Four spring heads carry the moving frame of a vibrating table. This piece goes between one head and the frame, and keeps the frame off a counterweight tie that swings the other way just beneath it.

- Below: a steel head with a flat top of 25 x 70 mm. Two M8 threads lie on its long centre line, 20 mm apart.
- Above: a 20 mm aluminium plate with matching 9 mm holes.
- The tie's top is level with the head's top. At least 4 mm must stay free between tie and frame.
- Load: 510 N each way, level, at 45.5 Hz, and 80 N of weight, give or take 75 N as the table also shakes upright.
- All four must be equally high, so that the frame isn't strained.
- 240 a year, indoors.

Without this piece the frame would lie on the tie and rub. A 5 mm plate gives the free height with 1 mm to spare, and pieces cut from one sheet are equally thick, so the frame lies flat without machining.

The outline is 30 x 60 mm with 4 mm corners: a little wider than the 25 mm head, so the head's whole width bears, and a little shorter. Two 9 mm holes, 20 apart, are drilled after laser cutting and let the frame's M8 screws pass into the head.

Those screws clamp with about 32 kN together. On the roughly 1,370 mm² that touch, this is 23 MPa, which 5052-H32 bears easily. Friction then carries the 510 N, so the holes need no close fit. Aluminium adds only about 22 g to the moving side and needs no coating indoors.

The model, in build123d:

```python
"""Table riser."""

from dataclasses import dataclass
from build123d import *

EDGE_BREAK = 0.3  # on the cut edges that hands meet on pieces too long for the tumbler; they are brushed on the flat blank
CHASSIS_Z = 653
CHASSIS_T = 15
ISOLATOR = (40, 20)
DRIVE_BASE_T = 20
PACK_H = 114
PACK_W = 70
BLOCK_HOLES = (10, 10)
MAGNET = (56, 60, 48)
AIR_GAP = 2.5
ARMATURE = (12, 60, 40)
STEM = (25, 50)
DRIVE_Z = CHASSIS_Z + CHASSIS_T + ISOLATOR[1]
PACK_Z = DRIVE_Z + DRIVE_BASE_T
HEAD_Z = PACK_Z + PACK_H


@dataclass(frozen=True)
class Shaker:
    """One vibratory drive. Tray and counterweight weigh nearly the same and swing against each other on one line, so that it doesn't pitch on its rubber feet."""

    name: str
    x: float  # its middle
    base: tuple
    feet: tuple  # half spans of the isolators: close together, so that the drive pitches on them far under its working frequency
    tray_packs: list
    weight_packs: list
    leaves: tuple  # in each pack, under the tray and under the counterweight
    throw: float  # how far the leaves lean
    skew: float  # the packs are turned about the upright: the table's so far that the middle of the magazine's stream crosses the middle of the window
    hertz: float  # just under its tuning, so that the magnet gives the full stroke: the table's 32 and 30 kg ring at 47 Hz, the magazine's 14.3 and 15.3 kg at 55.5
    riser_t: float
    carrier: tuple
    hanger: tuple  # height of its underside, thickness
    weight: tuple  # a counterweight's block
    weight_x: float  # and that block's middle
    magnet_x: float
    leads: list  # where the magnets' cords pass the base

    inward = property(lambda drive: -1 if drive.x else 1)  # the end that faces the other drive has the earth straps
    strap_x = property(lambda drive: drive.x + drive.inward * (drive.base[0] / 2 + 22))
    carrier_z = property(lambda drive: HEAD_Z + drive.riser_t)
    deck_z = property(lambda drive: drive.carrier_z + drive.carrier[2])
    stem_x = property(lambda drive: drive.magnet_x - MAGNET[0] / 2 - AIR_GAP - ARMATURE[0] - STEM[0] / 2)


TABLE = Shaker("Table", x=0, base=(640, 330), feet=(170, 60), tray_packs=[(x, y) for x in (-250, 250) for y in (-122, 122)], weight_packs=[(-270, 0), (270, 0)], leaves=(3, 6), throw=0, skew=-17, hertz=45.5,
               riser_t=5, carrier=(630, 324, 20), hanger=(HEAD_Z - 15, 15), weight=(180, 120, 65), weight_x=263, magnet_x=128, leads=[(60, 95), (-60, 95)])
METRIC = {2.5: (0.45, 2.9, 4.5, 2), 3: (0.5, 3.4, 5.5, 2.5), 4: (0.7, 4.5, 7, 3), 5: (0.8, 5.5, 8.5, 4), 6: (1, 6.6, 10, 5), 8: (1.25, 9, 13, 6), 10: (1.5, 11, 16, 8)}


def outline(*points):
    """A face from its corners. A third number rounds that corner, or chamfers it if negative."""
    with BuildSketch() as sketch:
        Polygon(*[p[:2] for p in points], align=None)
        for u, v, size in [p for p in points if len(p) > 2]:
            corner = sketch.vertices().sort_by_distance((u, v, 0))[0]
            fillet(corner, size) if size > 0 else chamfer(corner, -size)
    face = sketch.face()
    return face if face.normal_at().Z > 0 else -face


def along_z(x=0, y=0, z=0, way=1):
    return Plane((x, y, z), (1, 0, 0), (0, 0, way))


@dataclass(frozen=True)
class Holes:
    """Like holes in one face; the plane's normal points out of the work."""

    plane: Plane
    spots: list
    d: float
    depth: float
    kind: str = "plain"  # plain, tapped or reamed
    blind: bool = False
    counterbore: tuple = ()
    countersink: float = 0
    pitch: float = 0

    def places(self, sunk=True):
        """Where the head of each screw bears."""
        return [self.plane.location * Pos(u, v, -self.counterbore[1] if self.counterbore and sunk else 0) for u, v in self.spots]

    def threads(self):
        ends = [(p.position, (p * Pos(0, 0, -self.depth)).position) for p in self.places(False)]
        return [{"male": False, "d": self.d, "pitch": self.pitch, "from": list(a), "to": list(b)} for a, b in ends]


def clear(plane, spots, thread, depth, sunk=0, flush=False):
    """Clearance holes; sunk: the depth of a counterbore; flush: a countersink for ISO 10642."""
    _, hole, head, _ = METRIC[thread]
    return Holes(plane, spots, hole, depth, counterbore=(head + 1, sunk) if sunk else (), countersink=round(2.24 * thread + 0.2, 1) if flush else 0)


def drill(*patterns):
    for h in patterns:
        r, end = h.d / 2, h.depth
        side = [(r, 0), (r, -end)]
        if h.counterbore:
            side[:1] = [(h.counterbore[0] / 2, 0), (h.counterbore[0] / 2, -h.counterbore[1]), (r, -h.counterbore[1])]
        if h.countersink:
            side[:1] = [(h.countersink / 2, 0), (r, r - h.countersink / 2)]
        if h.blind and h.kind != "plain":
            r, end = ((h.d - h.pitch) / 2, end + 3 * h.pitch) if h.kind == "tapped" else (r - 0.1, end + 1)
            side += [(r, -h.depth), (r, -end)]
        section = Plane.XZ * outline((0, 0), *side, (0, -end - (0.6 * r if h.blind else 0)))
        with Locations(*h.places(False)):
            add(Solid.revolve(section, 360, Axis.Z), mode=Mode.SUBTRACT)


def plate(face, thickness, *holes, brushed=False):
    """A flat piece on z = 0, and the holes that are drilled after cutting. brushed: the edges of its outline are broken."""
    with BuildPart() as piece:
        extrude(face, amount=thickness, dir=(0, 0, 1))
        if brushed:
            chamfer([edge for side in piece.faces().filter_by(Plane.XY) for edge in side.outer_wire().edges()], EDGE_BREAK)
        drill(*holes)
    return piece.part


def rounded(length, width, radius):
    with BuildSketch() as sketch:
        RectangleRounded(length, width, radius)
    return sketch.face()


def riser_outline():
    return rounded(30, PACK_W - 10, 4)


def riser_holes(drive):
    return clear(along_z(z=drive.riser_t), [(0, -BLOCK_HOLES[1]), (0, BLOCK_HOLES[1])], 8, drive.riser_t)


drive = TABLE

result = plate(riser_outline(), drive.riser_t, riser_holes(drive))
```
